- Job: the low member of a rowing machine's seat frame. It joins the front post, chest post and rear post, and the user sits astride it.
- Datum: front post axis, and the floor. The rail's axis is 60 mm up.
- Front post: upright flat-oval tube, 120 mm across and 60 mm along the rail, corner radius 29. The rail meets its rear side.
- Chest post: same section, centred at 390 mm, its foot cut to sit over the rail.
- Brace: 50 mm square tube, landing on top at 835 mm.
- Rear: a flat 4 mm closing plate with its front face at 1,034.5 mm.
- Load: the chest post feeds in a bending moment of about 700 N·m.
- Room: no wider than 120 mm between the feet, and at least 30 mm clear of the floor.
- Indoors, sweat and cleaning fluid. 1,000 a year.

The 700 N·m sets the section. A flat-oval steel tube of 100 x 50 mm with a 3 mm wall, laid flat, has a section modulus of about 11.7 cm³ in that direction. The stress is 700 / 11.7 = 60 MPa, well inside S235. Laid flat it leaves 35 mm under it, and its 24 mm corner radii leave no edge for a shin.

It is stock tube, sawn to length. The front end is milled to the front post's own outline, so it wraps the post's rounded flanks and the weld runs along a close joint. The rear end is a plain square cut, because it meets a flat plate. The chest post and brace are shaped to the rail, so the rail needs no other cuts and keeps its full section where the moment enters. Powder coat goes on after welding.

The model, in CadQuery:

```python
"""Base rail. It runs to the rear along z, with x across and y upright; the origin is on the front post's axis, 60 above the floor."""

import cadquery as cq

WALL = 3
POST = (120, 60, 29)
RAIL = (100, 50, 24)
REAR_POST = (60, 60, 20)
SHEET_T = 4
RAIL_START = 24
PIVOT_Y = 805
PULLEY_BEARING = (10, 16.4, 30, 9)
CABLE_BACK = 244
SKIN_T = 2
STANDOFF_L = 43
CABLE_Y = PIVOT_Y + CABLE_BACK
JOINT_Y = CABLE_Y + PULLEY_BEARING[3] / 2 + STANDOFF_L + SKIN_T
RAIL_END = JOINT_Y - REAR_POST[1] - SHEET_T


def outline(section, inset=0):
    """A rounded rectangle, shrunk by inset."""
    return (
        cq.Sketch()
        .rect(section[0] - 2 * inset, section[1] - 2 * inset)
        .vertices()
        .fillet(max(section[2] - inset, 0.5))
        .reset()
    )


def tube(section, start, end, wall=WALL):
    """A length of tube along z."""
    plane = cq.Workplane("XY", origin=(0, 0, start))
    bore = plane.placeSketch(outline(section, wall)).extrude(end - start)
    return plane.placeSketch(outline(section)).extrude(end - start).cut(bore)


# Cuts the seat for the post that lies along y
seat = cq.Workplane("XZ").placeSketch(outline(POST)).extrude(200, both=True)

result = tube(RAIL, RAIL_START, RAIL_END).cut(seat)
```
